Background: a posable toy robot stands on two wheels laid flat, with their axes upright. This part is the soft foot round each wheel.

Requirements
- Wheel: flange 46.6 mm across with a 0.9 mm edge radius. Its lip is 2 mm thick, then steps in 0.4 mm; the whole flange is 3.4 mm thick, with a 41 mm drum above it.
- The wheel's lower face sits 21 mm above the floor. A child pushes it in from above and can pull it out, but it must not drop out when the robot is lifted.
- The robot's weight, 2.5 N at most on one foot, may act up to 20 mm to any side of the axis.
- The two axes are 64 mm apart, and both feet turn.
- No more than 25 g each.
- 200,000 a year.

Only a ring on the floor is needed, so the tyre is an open barrel of TPE, 31 mm high. It is 63 mm across at the belly, just clear of its neighbour, and about 52 mm at the floor. That puts the edge of the base 26 mm from the axis. The wall is 2.7 mm; the ring is estimated at 19 g, where a solid one would weigh about 70 g.

The wheel sits in a 2 mm thick sleeve that hangs inside the upper rim. Its 45.4 mm bore is 1.2 mm tight on the flange, a stretch of 2.6 %. A bead closes over the lip, and a ledge below carries the weight. As the sleeve hangs free of the outer wall, it can stretch without pulling the tread.

Two cores form the inside, as the ledge parts the wheel's seat from the barrel. The upper one forms the seat and squeezes out past the 0.4 mm bead; the lower one forms the barrel and the gap behind the sleeve. The outer steel and the upper core draw off first; then the warm tyre stretches about 19 % at its lower mouth as it is blown off the lower core.

CAD program (build123d, mm):

```python
"""Tyre. A soft, open barrel about z = 0. The hub's flange snaps into the sleeve that hangs from its upper rim."""

from build123d import *

HUB_D = 46.6
FLANGE_T = 3.4
FLANGE_LIP, FLANGE_STEP = 2, 0.4
TYRE_D, TYRE_W = 63, 31
TYRE_RIM_D, TYRE_MOUTH_D = 52.6, 48.4
TYRE_WALL = 2.7  # an open ring
TYRE_EDGE_R = 0.4
TYRE_SEAT_DEPTH = 10
TYRE_SLEEVE_T, TYRE_LEDGE_W = 2, 2.5  # one rim turns in as a sleeve, with a ledge under the hub's flange
TYRE_GRIP = 1.2  # the sleeve squeezes the flange and closes over its lip

half, mouth, seat = TYRE_W / 2, TYRE_MOUTH_D / 2, TYRE_W / 2 - TYRE_SEAT_DEPTH
grip, lip = (HUB_D - TYRE_GRIP) / 2, seat + FLANGE_LIP
bead, sleeve, ledge = grip - FLANGE_STEP, grip + TYRE_SLEEVE_T, grip - TYRE_LEDGE_W
with BuildPart() as tyre:
    with BuildSketch(Plane.XZ) as section:
        with BuildLine():
            tread = ThreePointArc((TYRE_RIM_D / 2, -half), (TYRE_D / 2, 0), (TYRE_RIM_D / 2, half))
            lining = ThreePointArc((mouth, 1 - half), (TYRE_D / 2 - TYRE_WALL, 0), (mouth, half - 1))
            Polyline(tread @ 0, (mouth, -half), lining @ 0)
            Polyline(tread @ 1, (mouth, half), lining @ 1)
        make_face()
        fillet([v for v in section.vertices() if abs(v.Y) > half - 0.1], TYRE_EDGE_R)
        root = seat + FLANGE_T + 1
        Polygon((mouth, half - 1), (bead, seat + FLANGE_T), (bead, lip + FLANGE_STEP), (grip, lip), (grip, seat), (ledge, seat), (ledge, seat - TYRE_SLEEVE_T),
                (sleeve, seat - TYRE_SLEEVE_T), (sleeve + 0.2, root), (TYRE_RIM_D / 2 + 1, root), (mouth + 1, half - 1), align=None)
    revolve(axis=Axis.Z)

result = tyre.part
```
